Suction bars hang under an aluminium plate on vertical rods that slide through bushes. Each rod needs an end stop on top, which carries the bar whenever it hangs free.

- Rod: 12 mm across, with an M5 thread in its top end.
- Bush: 16 mm across, its top 0.2 mm below the plate's surface. The stop must land on the plate, not on the bush.
- Load: up to 400 N, with a light knock each time the bar drops back after placing a panel.
- It must come off from above to free the bar, and a fitter must be able to keep it from turning meanwhile.
- Dry hall, wood dust.
- Six per gripper, 1,800 a year.

The soft plate takes the knocks, so the load should be spread. A disc 34 mm across bears on about 700 mm² round the bush, and 400 N makes only 0.6 MPa there.

At 1,800 a year, turning from C45 bar is quick and needs no tooling. Zinc plating keeps rust off.

The disc is 4 mm thick. Its centre hole is 5.5 mm, countersunk to 11.2 mm, so an M5 countersunk screw centres it on the rod and leaves no head standing up. Two 4 mm holes, 22 mm apart, take a pin spanner that holds the disc while the screw is turned. The upper rim has a 0.5 mm chamfer.

The part in build123d (millimetres):

```python
"""Stop disc."""

import math
from collections import namedtuple
from build123d import *

CLEAR = {3: 3.4, 4: 4.5, 5: 5.5, 6: 6.6, 8: 9, 10: 11, 12: 13.5, 16: 17.5, 20: 22}


def grid(at, xs, ys):
    return [at * Pos(x, y, 0) for x in xs for y in ys]


def pair(span):
    return -span / 2, span / 2


def corners(points, least=0.0):
    """Anticlockwise: each corner, the ways in and out, its turn, and its radius as far as the sides have room for it."""
    if sum(a[0] * b[1] - a[1] * b[0] for a, b in zip(points, points[1:] + points[:1])) < 0:
        points = points[::-1]
    spots, n = [Vector(p[0], p[1]) for p in points], len(points)
    sides = [spots[k] - spots[k - 1] for k in range(n)]
    turns = [math.atan2(a.cross(b).Z, a.dot(b)) for a, b in zip(sides, sides[1:] + sides[:1])]
    radii = [max(p[2] if len(p) > 2 else 0, least * (turn > 0)) for p, turn in zip(points, turns)]
    needs = [radius * abs(math.tan(turn / 2)) for radius, turn in zip(radii, turns)]
    room = [0.98 * sides[k].length / (needs[k] + needs[k - 1] or 1e-9) for k in range(n)]
    return [(spots[k], sides[k].normalized(), sides[(k + 1) % n].normalized(), turns[k], radii[k] * min(1, room[k], room[(k + 1) % n])) for k in range(n)]


def outline(points, inset=0.0, least=0.0):
    """A face through corners (x, y) or (x, y, radius), set in all round by inset."""
    bends = []
    for spot, way_in, way_out, turn, radius in corners(points, least):
        left_in, left_out = Vector(-way_in.Y, way_in.X), Vector(-way_out.Y, way_out.X)
        middle, radius = (left_in + left_out).normalized(), math.copysign(radius, turn)
        centre = spot + middle * ((radius or inset) / math.cos(turn / 2))
        bends.append([centre - way * (radius - inset) for way in (left_in, middle, left_out)] if radius else [centre])
    edges = []
    for bend, following in zip(bends, bends[1:] + bends[:1]):
        edges += [Edge.make_three_point_arc(*bend)] if len(bend) == 3 else []
        edges.append(Edge.make_line(bend[-1], following[0]))
    return Face(Wire(edges))


def oblong(x0, x1, y0, y1, radius=0):
    return [(x0, y0, radius), (x1, y0, radius), (x1, y1, radius), (x0, y1, radius)]


def turned(profile, at=Location()):
    """A profile (radius, z), revolved about Z."""
    with BuildPart() as solid:
        revolve(Plane.XZ * outline(profile), Axis.Z)
    return at * solid.part


def prism(points, z0, z1, at=Location()):
    with BuildPart() as solid:
        extrude(Pos(0, 0, z0) * outline(points), z1 - z0, dir=(0, 0, 1))
    return at * solid.part


Cut = namedtuple("Cut", "kind places d depth pitch through cored", defaults=(0, False, 0))
LEAD_IN = 0.8


def drilled(places, d, depth, through=True):
    return Cut("drill", places, d, depth, through=through)


def pilot_drill(cut):
    """Diameter and depth of the hole that is drilled first."""
    if cut.kind == "tap":
        return round(cut.d - cut.pitch, 1), cut.depth + 2 * cut.pitch
    return (round(cut.d - (0.1 if cut.d < 13 else 0.5), 1), cut.depth + 1) if cut.kind == "ream" else (cut.d, cut.depth)


def cutter(cut):
    """The metal that a cut takes away, at one place."""
    if cut.kind == "flat":
        return prism(oblong(*pair(cut.d[0]), *pair(cut.d[1])), 0, cut.depth + 1)
    r, floor = cut.d / 2, -cut.depth - 0.5 * cut.through
    if cut.kind == "face":
        return turned([(0, 0), (r, 0), (r, cut.depth + 1), (0, cut.depth + 1)])
    mouth = [(r, -LEAD_IN), (r + LEAD_IN, 0), (0, 0)] if cut.kind == "seat" else [(r, 0.5), (0, 0.5)]
    if cut.through or cut.kind in ("seat", "pocket"):
        return turned([(0, floor), (r, floor), *mouth])
    d, depth = pilot_drill(cut)
    wall = [(d / 2, -depth), (d / 2, floor), (r, floor)] if cut.kind == "tap" else [(r, -depth)]
    return turned([(0, -depth - 0.3 * d), *wall, *mouth])


def machine(cuts):
    """Takes the cuts out of the part that is being built."""
    add([at * tool for cut in cuts.values() for tool in [cutter(cut)] for at in cut.places], mode=Mode.SUBTRACT)


DISC_T, DISC_SINK = 4, 11.2
STOP_DISC = [(CLEAR[5] / 2, 0), (17, 0), (17, DISC_T - 0.5), (16.5, DISC_T), (DISC_SINK / 2, DISC_T), (CLEAR[5] / 2, DISC_T - (DISC_SINK - CLEAR[5]) / 2)]
DISC_CUTS = {"spanner holes": drilled(grid(Pos(0, 0, DISC_T), pair(22), (0,)), 4, DISC_T)}
profile = STOP_DISC
cuts = DISC_CUTS

with BuildPart() as piece:
    with BuildSketch(Plane.XZ):
        add(outline(profile))
    revolve(axis=Axis.Z)
    if cuts:
        machine(cuts)

result = piece.part
```
